- Tray under a refrigerated benchtop centrifuge. It carries 135 kg on four 50 mm high rubber feet, M8 studs at (±290, −220/222).
- Coordinates in mm from the housing's middle, x right, y rear. The panels leave 666 × 616 inside.
- Chamber guard, centre (89, 35): four tabs 16 × 5 at radius 237.5 and M6 screws at radius 261, at 38°, 142°, 218°, 322°. A lost rotor bucket pushes it sideways with about 41 kN.
- Motor, cooled from below: three 40 mm dampers, M8, same centre, radius 82, at 90°, 210°, 330°. They are screwed in from above, through the chamber, into weld nuts DIN 929 under the tray.
- M6: compressor (−300/−184, −178/58); front panel (±250, −287).
- M4: sides (±317, −260/−170/265); partition (−143, −180/250); condenser (−266/−206, 230); gas springs (−92/270, 227/253); inverter (−127/57, −255); supply (93/207, −278); contactor (120.5/179.5, −234); relay (226.2/273.8, −252); brake resistor (−269/−175, −240).
- Spills drop at (−91/269, −172) and (−92/270, 280), condensate at (−215, 115).
- Earth: five M5 weld studs on top, at (238, 258), (−45, 255), (−292, −275), (200, −200) and (298, −255); an M5 bolt for an outside bonding lead at (274, −288).
- 600 a year.

Nearly every unit in the machine is screwed to this tray, so its thickness follows from the screws. In 4 mm steel an M4 thread has 4 / 0.7 = 5.7 turns, and eighteen screws go straight in from above without nuts. I laser-cut it from S235, bend it, weld on the damper nuts and earth studs, and powder-coat it with all threads and earth contacts masked. The damper holes are 10.6 mm, because an M8 weld nut centres on a 10.5 mm collar. A 9 mm hole like the feet's is 1.5 mm too small for the nut to seat.

All four edges turn down 19 mm, which stiffens the plate and still leaves 35 mm to the bench for the motor's air. That air enters by six slots of 90 × 6 mm between the dampers, 6 mm clear of the nearest.

The guard's tabs drop into slots of 5.5 × 16.4 mm. Their edges take the sideways push of a lost bucket, which would otherwise fall on M6 screws alone. How evenly the tabs share it is to be tested.

Side panels, front panel and guard are screwed from below, through clearance holes of 4.5 and 6.6 mm. Five 10 mm drains lie where liquid comes down, so it doesn't pool round the electrical units.

The rear feet can't stand at the brief's (±290, 222), so I put their holes at (±298, 230). At the brief's place the guard's screw at 38° is 26.7 mm from the right foot's stud, but the foot, 50 mm across, and the 10.5 mm screw head need 25 + 5.3 = 30.3 mm. The same foot would cover the end of the gas-spring screw at (270, 227). The left one would catch the end of the condenser screw at (−266, 230), which is 25.3 mm from the brief's stud and needs 25 + 2 = 27 mm. The holes at (±298, 230) leave 4 mm beside the guard's screw, 1 mm beside the gas spring's and 5 mm beside the condenser's.

The model, in build123d:

```python
"""Base."""

from math import cos, radians, sin
from build123d import *

HALF_W = 335
FRONT = -310
PANEL, PLATE, SEAM = 2, 4, 3
INSIDE = HALF_W - PANEL
SKIRT_Z = 35
BASE_Z = 54
BROW_Z = 410
DECK_Z = BROW_Z - PANEL
UNDER_DECK = DECK_Z - PLATE
COVER_X = (-330, -155)
COVER_CHEEKS = (COVER_X[0], COVER_X[1] - SEAM - PANEL)
FEET = [(way * x, y) for way in (-1, 1) for x, y in ((290, -220), (298, 230))]  # the rear pair clears the screws of guard, gas spring and condenser
LUG_HOLE = 21
SIDE_SCREWS = [(x, y) for x in (-317, 317) for y in (-260, -170, 265)]
WALL_X = -157  # partition
WALL_FOOT_SCREWS, WALL_TOP_SCREWS = ([(WALL_X + u, y) for y in (-180, 250)] for u in (14, -15))
EARTH = (274, -288)  # the bolt stands out below; it takes an outside bonding lead and nothing else
CX, CY = 89, 35
GUARD_R = 240
GUARD_T = 5
GUARD_LUGS = (38, 142, 218, 322)
HINGE_LUGS = (63, 117)  # tie the deck to the guard just ahead of each hinge
TAB = 16
DAMPERS = (90, 210, 330)
DAMPER_R = 82
LID_Z = 417
LOCK_X = (CX - 180, CX + 180)
LOCK_Y = -172
STRUT_X = (CX - 181, CX + 181)
EYE_H = 28
BRACKET_SCREW = 13
STRUT_TOP, STRUT_FOOT = Vector(0, 226, LID_Z - EYE_H), Vector(0, 240, BASE_Z + EYE_H)
DRAINS = [*((x, LOCK_Y) for x in LOCK_X), *((x, 280) for x in STRUT_X), (-215, 115)]  # under the deck's openings and the cold pipes
BAY_X = -236
CONDENSER_Y = 240
COMPRESSOR_X = -242
COMPRESSOR_Y = -60
COMPRESSOR_BOLTS = [(COMPRESSOR_X + u, COMPRESSOR_Y + v) for u in (-58, 58) for v in (-118, 118)]
CONDENSER_SCREWS = [(BAY_X + u, CONDENSER_Y - 10) for u in (-30, 30)]
UNITS = {"inverter": ((-35, -255), (170, 70, 160)), "supply": ((150, -278), (100, 40, 70)), "contactor": ((150, -234), (45, 36, 58)),
         "relay": ((250, -252), (33.6, 45, 26)), "resistor": ((-222, -240), (80, 60, 30))}
UNIT_SCREWS = [(x + way * (size[0] / 2 + 7), y) for (x, y), size in UNITS.values() for way in (-1, 1)]
CUT = Mode.SUBTRACT


def polar(radius, angle):
    return radius * cos(radians(angle)), radius * sin(radians(angle))


def block(x, y, z):
    """A box between two values on each axis."""
    return Solid.make_box(*(abs(b - a) for a, b in (x, y, z)), Plane((min(x), min(y), min(z))))


def rod(d, start, end):
    way = Vector(end) - Vector(start)
    return Solid.make_cylinder(d / 2, way.length, Plane(start, z_dir=way))


def folded(points, t):
    """The section of a bent sheet from its outside corners, anticlockwise; the inside radius is t."""
    with BuildLine() as line:
        FilletPolyline(*points, radius=2 * t)
    return Face(line.wire().offset_2d(t, side=Side.LEFT))


def bores(d, places, z0, z1, plane=Plane.XY):
    return [plane * rod(d, (*p, z0), (*p, z1)) for p in places]


AXIS = Pos(CX, CY)
FLIP = Rot(180, 0, 0)
BRACKETS = [Pos(x, STRUT_FOOT.Y, BASE_Z) for x in STRUT_X] + [Pos(x, STRUT_TOP.Y, LID_Z) * FLIP for x in STRUT_X]
BRACKET_SCREWS = [place * Pos(0, v, PANEL) for place in BRACKETS for v in (-BRACKET_SCREW, BRACKET_SCREW)]
LUGS = {  # where lugs are welded
    "guard foot": [AXIS * Rot(0, 0, a) * Pos(GUARD_R, 0, BASE_Z) for a in GUARD_LUGS],
    "front": [Pos(x, FRONT + PANEL, BASE_Z) * Rot(0, 0, 90) for x in (-250, 250)],
    "guard top": [AXIS * Rot(0, 0, a) * Pos(GUARD_R, 0, UNDER_DECK) * FLIP for a in GUARD_LUGS],
    "sides": [Pos(way * INSIDE, y, UNDER_DECK) * Rot(0, 0, 90 + 90 * way) * FLIP for way in (-1, 1) for y in (-152, 270)],
    "cover": [Pos(COVER_CHEEKS[1], y, DECK_Z) * Rot(0, -90, 0) for y in (-100, 210)],
    "hinges": [AXIS * Rot(0, 0, a) * Pos(GUARD_R, 0, UNDER_DECK) * FLIP for a in HINGE_LUGS]}


def lug_screws(*groups):
    return [place * Pos(LUG_HOLE, 0, -PANEL if group == "cover" else -PLATE) * FLIP for group in groups for place in LUGS[group]]


def plan(places):
    return [(p.position.X, p.position.Y) for p in places]


depth = -FRONT - SEAM
with BuildPart() as part:
    with BuildSketch(Plane.YZ):
        add(folded([(depth, SKIRT_Z), (depth, BASE_Z), (-depth, BASE_Z), (-depth, SKIRT_Z)], PLATE))
    extrude(amount=INSIDE, both=True)
    add([block((way * (INSIDE - 11), way * INSIDE), (-288, 288), (0, BASE_Z)) for way in (-1, 1)], mode=CUT)
    with BuildSketch(Plane.XZ):
        add(folded([(INSIDE, SKIRT_Z), (INSIDE, BASE_Z), (-INSIDE, BASE_Z), (-INSIDE, SKIRT_Z)], PLATE))
    extrude(amount=284, both=True)
    dampers = plan(AXIS * Pos(*polar(DAMPER_R, a)) for a in DAMPERS)  # these holes centre the weld nuts' collars
    tapped = CONDENSER_SCREWS + UNIT_SCREWS + WALL_FOOT_SCREWS + plan(BRACKET_SCREWS[:4])
    for d, places in ((9, FEET), (10.6, dampers), (6.6, plan(lug_screws("guard foot", "front")) + COMPRESSOR_BOLTS), (5, [EARTH]), (4, tapped), (4.5, SIDE_SCREWS), (10, DRAINS)):
        add(bores(d, places, BASE_Z - PLATE, BASE_Z), mode=CUT)
    with BuildSketch(Plane((CX, CY, BASE_Z))):  # air for the motor
        with GridLocations(0, 16, 1, 6):
            SlotOverall(90, 6)
        with Locations([Rot(0, 0, a) * Pos(GUARD_R - GUARD_T / 2, 0) for a in GUARD_LUGS]):  # the guard's tabs
            Rectangle(GUARD_T + 0.5, TAB + 0.4)
    extrude(amount=-PLATE, mode=CUT)

result = part.part
```
